Between a harvester guide bar and its swing arm lies a block that positions the bar, tensions the chain and passes oil to it. Two per machine, 20 a year.

Datum: saw shaft; x along the bar, y across.
- Bar and arm faces are 15.9 mm apart.
- Two M12 screws, fixed in the arm at x = 95 and 145, y = 0, clamp bar and block.
- The bar must slide 10 mm out and 8 mm in from its middle place, and the block takes it along by a 10 mm dowel at (120, 18).
- An M8 × 50 screw pulls along y = 0 from a fixed stop. The stop's near face is at x = 190, and the screw's tip is at x = 160.
- The bar's oil hole is at (75, −20). Oil comes by an M6 hose nipple with 6 mm of thread.
- The chain runs outside y = ±42.

Expect hot oil, sawdust and vibration.

The 15.9 mm between the faces is a stock plate thickness, so the block is laser-cut from S355 plate and its faces stay as rolled.

It reaches from x = 62 to 178. With the bar 10 mm out, the end stands at 188, still 2 mm short of the stop. Across it is 60 mm wide, which keeps it 12 mm inside the chain.

The two M12 screws pass through slots 13.5 mm wide, long enough for 10 mm out and 8 mm in. The dowel's hole is reamed to 10 mm for a press fit.

The draw screw's M8 thread runs in from the end to the nearer slot, about 18 mm. With the bar fully in, 10 mm still engage, more than the screw's diameter.

The oil enters at the long edge through an M6 thread 8 mm deep, goes on through a 5 mm drilling, and leaves by a 4 mm hole over the bar's own. Clamping the bar seals that joint. Zinc plated.

The part in CadQuery (millimetres):

```python
"""Bar seat."""

import cadquery as cq

T16 = 15.88
BAR_SCREWS = [(95, 0), (145, 0)]
BAR_TRAVEL, BAR_PEG, OIL_HOLE, SEAT_END, SEAT_HALF = (-8, 10), (120, 18), (75, -20), 178, 30


def bar_slots(d):
    """The bar and its seat slide on their two screws."""
    middle = (BAR_TRAVEL[0] + BAR_TRAVEL[1]) / 2
    length = BAR_TRAVEL[1] - BAR_TRAVEL[0] + d
    return cq.Workplane("XY").pushPoints([(x - middle, y) for x, y in BAR_SCREWS]).slot2D(length, d).extrude(T16)


def make_bar_seat():
    """Its peg takes the bar along when the draw screw pulls it, and its drillings lead the oil into the bar."""
    (x, y), z = OIL_HOLE, T16 / 2
    screw_x = BAR_SCREWS[1][0]
    plate = (
        cq.Workplane("XY", origin=(62, -SEAT_HALF, 0))
        .box(SEAT_END - 62, 2 * SEAT_HALF, T16, centered=False)
        .edges("|Z")
        .fillet(6)
    )
    peg_hole = cq.Workplane("XY").center(*BAR_PEG).circle(10 / 2).extrude(T16)
    draw_screw = cq.Workplane("YZ", origin=(screw_x, 0, z)).circle(8 / 2).extrude(SEAT_END - screw_x)
    oil_inlet = cq.Workplane("XZ", origin=(x, y - 2, z)).circle(6 / 2).extrude(SEAT_HALF + y - 2)
    oil_passage = cq.Workplane("XZ", origin=(x, y + 3, z)).circle(5 / 2).extrude(6)
    oil_outlet = cq.Workplane("XY", origin=(x, y, 0)).circle(4 / 2).extrude(z)
    return (
        plate.cut(bar_slots(13.5))
        .cut(peg_hole)
        .cut(draw_screw)
        .cut(oil_inlet)
        .cut(oil_passage)
        .cut(oil_outlet)
    )


result = make_bar_seat()
```
